- Gathers coolant from four filters and shares it among three heat exchangers.
- Datum: its left end, x = 0; right end at x = 785. Both ends get welded caps.
- From below, four stubs of 76.1 x 3 mm tube at x = 152, 322, 492 and 662.
- To the rear, three such stubs at x = 97, 397 and 697. All are shaped to sit on a 114.3 mm pipe.
- To the front, a sensor boss 21.7 mm across at x = 60, set into the wall.
- Hung by U-bolts for 114.3 mm pipe at x = 15 and 770.
- Flow 1,893 l/min, also with any one filter shut. Working pressure 9 bar.
- Coolant is 25% propylene glycol, which feeds copper cold plates.
- 300 a year.

The stubs and U-bolts fix the outside at 114.3 mm, and that size is also good for the flow. Coolant enters and leaves along the whole length, so no section carries more than one exchanger's share, 631 l/min. In a 106.3 mm bore that is 1.2 m/s, slow enough to share the flow fairly evenly.

I use stainless 304 tube with a 4 mm wall. Hoop stress at 9 bar is 0.9 x 114.3 / 8 = 13 MPa, or 22 MPa where the row of lower holes leaves 100 mm in every 170.

The seven branch holes are 70 mm, in line with the stubs' bore, so the stubs sit on the pipe with no step inside. The boss hole is 22 mm, for the boss to drop in. At x = 662 and 697 two stubs come within about 15 mm of each other, so those are welded with care for the torch. The tube is sawn, cut, TIG welded and passivated.

The part in FreeCAD (millimetres):

```python
"""Low header."""

import FreeCAD as App
import Part
from FreeCAD import Vector

SLIP = 0.3  # play of a round piece in the hole that it is welded or snapped into
MAIN_D, MAIN_WALL = 114.3, 4
FILTER_X = [107 + 170 * k for k in range(4)]
PORT_X = 72
HX_X = [-20 + 300 * k for k in range(3)]
HEADER_X = (-45, 740)
SENSOR_X = 15
BOSS_D = 21.7
BRANCH_HOLE = 70
COOLANT_X = [x + PORT_X for x in HX_X]


def outlets(direction, d, xs):
    """Cutters for holes through one wall of a pipe."""
    return [
        Part.makeCylinder(d / 2, MAIN_D, Vector(x - HEADER_X[0], 0, 0), direction)
        for x in xs
    ]


length = HEADER_X[1] - HEADER_X[0]
origin, axis = Vector(0, 0, 0), Vector(1, 0, 0)
pipe = Part.makeCylinder(MAIN_D / 2, length, origin, axis).cut(
    Part.makeCylinder(MAIN_D / 2 - MAIN_WALL, length, origin, axis)
)

result = pipe.cut(
    outlets(Vector(0, 0, -1), BRANCH_HOLE, FILTER_X)  # down
    + outlets(Vector(0, 1, 0), BRANCH_HOLE, COOLANT_X)  # rear
    + outlets(Vector(0, -1, 0), BOSS_D + SLIP, [SENSOR_X])  # front
)
Part.show(result)
```
